We need 1,500 housings a year for a turbomolecular pump; each joins the chamber to the pump's base and must hold ultra-high vacuum, a 120 °C bake at the inlet and the fragments of a burst rotor. Heights are from its foot, which sits on a base 214 mm across, with a 175.93 mm spigot 10 mm high, an O-ring and six M6 screws from below on a 196 mm circle, 56° apart. Inside stand a stator stack of 165.8 mm, to be stopped at 102.3, a rotor of 150 mm reaching 115, and a shrunk-in bearing carrier of 152.1 mm, 8 mm thick, with its top at 132; the DN 160 CF face is at 150, and an electronics box beside it leaves a radius of 108 mm up to 26 and 100 mm at 58.

The knife edge has to cut a copper gasket and stay sharp after baking, so the whole piece is stainless 304L, turned from heavy tube. The knife's 20° flank is turned last, with a sharp tool: it is only 2.65 mm wide and ends at the recess's wall, where a grinding wheel couldn't run out.

The foot bore of 176 mm centres on the spigot. It widens only above 12 mm, which leaves metal round the M6 threads. Higher up the inside follows three rounded ribs, so the wall stays moderate and the mass with it. Round the top stators it is 9 mm thick, from 166 to 184 mm.

A shoulder at 102.3 mm, where the bore drops to 152 mm, limits the stack's lift. That bore clears the rotor by 1 mm and takes the bearing carrier with 0.1 mm interference, up against a lip of 147 mm.

The neck is 162 mm outside, which leaves 5 mm of wall and room for nuts behind the flange. Vacuum alone loads it with only 0.1 × 81 / 5 = 1.6 MPa. Containing a burst remains to be tested.

CAD program (build123d, mm):

```python
"""Housing."""

import math
from build123d import *

PITCH = {2.5: 0.45, 3: 0.5, 4: 0.7, 6: 1, 8: 1.25}
BOLT_TAP = (6, 13.5)
CF_D, CF_T = 202.5, 22
CF_HOLES, CF_HOLE_D, CF_CIRCLE, CF_FIRST_HOLE = 20, 8.4, 181, 9
CF_RECESS_D, CF_FLOOR = 171.4, 1.2
KNIFE_D, KNIFE_DEPTH, KNIFE_ANGLE, KNIFE_BACK = 166.1, 0.65, 20, 0.2
KNIFE_FLANK = (CF_RECESS_D - KNIFE_D) / 2 * math.tan(math.radians(KNIFE_ANGLE))
LEAK_SLOT_W = 3.175
HOUSING_H, BODY_D, BARREL_D, NECK_D = 150, 214, 184, 162
SKIRT_TOP, BARREL_FOOT, BARREL_TOP, NECK_FOOT = 19.5, 72, 99, 113.5
VALLEYS, VALLEY_R, RIB_RADII = [(102.5, 29), (97, 53)], 3, (25, 21, 17)
INLET_D, LIP_D, LIP_Z, LIP_T = 152, 147, 132, 3
FOOT_BORE, STACK_BORE, STACK_SHOULDER = 176, 166, 102.3  # the shoulder stops the stator stack after 0.3 of lift
HOLLOW = [(88, 12), (96, 26), (96, 41), (89, 51), (89, 62), (83, 72)]  # the wall follows the ribs
BOLTS = 6
BOLT_CIRCLE = 196
BOLT_SPAN = 280
FLIP = Rot(180, 0, 0)


def polar(radius, angle):
    return radius * math.cos(math.radians(angle)), radius * math.sin(math.radians(angle))


def section(*points):
    """Half the section of a round piece: (r, z), (r, z, chamfer) or (r, z, -fillet)."""
    with BuildSketch() as half:
        Polygon(*[p[:2] for p in points], align=None)
        for r, z, size in (p for p in points if len(p) > 2):
            (chamfer if size > 0 else fillet)(half.vertices().sort_by_distance((r, z, 0))[0], abs(size))
    return Plane.XZ * half.face()


def drilled(d, depth, thread=None, thread_depth=0, tip=140):
    """A hole down from z = 0 that ends in the drill's point, and its thread."""
    mouth = [(thread / 2, -thread_depth), (thread / 2, 0)] if thread else []
    return revolve(section((0, 0), (0, -depth - d / 2 * math.tan(math.radians(90 - tip / 2))), (d / 2, -depth), (d / 2, -thread_depth), *mouth), Axis.Z, mode=Mode.PRIVATE)


def tapped(size, depth):
    return drilled(size - PITCH[size], depth + 3 * PITCH[size], size, depth)


BOLT_SPOTS = [polar(BOLT_CIRCLE / 2, BOLT_SPAN * (i / (BOLTS - 1) - 0.5)) for i in range(BOLTS)]

tip, back = HOUSING_H - KNIFE_DEPTH, HOUSING_H - CF_T
crests = [(BODY_D / 2, SKIRT_TOP), *VALLEYS, (BARREL_D / 2, BARREL_FOOT)]
with BuildPart() as housing:
    with BuildSketch(Plane.XZ) as wall:
        with BuildLine():
            for start, end, radius in zip(crests, crests[1:], RIB_RADII):
                RadiusArc(start, end, -radius)
            Polyline(crests[-1], (BARREL_D / 2, BARREL_TOP), (NECK_D / 2, NECK_FOOT), (NECK_D / 2, back), (CF_D / 2, back), (CF_D / 2, HOUSING_H),
                     (CF_RECESS_D / 2, HOUSING_H), (CF_RECESS_D / 2, tip - KNIFE_FLANK), (KNIFE_D / 2, tip), (KNIFE_D / 2 - KNIFE_BACK, HOUSING_H - CF_FLOOR),
                     (INLET_D / 2, HOUSING_H - CF_FLOOR), (INLET_D / 2, LIP_Z + LIP_T), (LIP_D / 2, LIP_Z + LIP_T), (LIP_D / 2, LIP_Z), (INLET_D / 2, LIP_Z),
                     (INLET_D / 2, STACK_SHOULDER), (STACK_BORE / 2, STACK_SHOULDER), *HOLLOW[::-1], (FOOT_BORE / 2, 2.5), (FOOT_BORE / 2 + 0.9, 0), (BODY_D / 2, 0), crests[0])
        make_face()
        for spot in (*VALLEYS, (NECK_D / 2, NECK_FOOT)):
            fillet(wall.vertices().sort_by_distance(spot)[0], VALLEY_R)
        for spot in ((BODY_D / 2, 0), (CF_D / 2, HOUSING_H), (LIP_D / 2, LIP_Z), (INLET_D / 2, STACK_SHOULDER)):
            chamfer(wall.vertices().sort_by_distance(spot)[0], 0.5)
    revolve(axis=Axis.Z)
    with Locations((0, 0, HOUSING_H)):
        with PolarLocations(CF_CIRCLE / 2, CF_HOLES, CF_FIRST_HOLE):
            Hole(CF_HOLE_D / 2, CF_T + 1)
        with PolarLocations(CF_RECESS_D / 2 - 1, 2, 90):
            Box(CF_D / 4, LEAK_SLOT_W, CF_FLOOR, align=(Align.MIN, Align.CENTER, Align.MAX), mode=Mode.SUBTRACT)
    with Locations(*[Pos(*spot) * FLIP for spot in BOLT_SPOTS]):
        add(tapped(*BOLT_TAP), mode=Mode.SUBTRACT)

result = housing.part
```
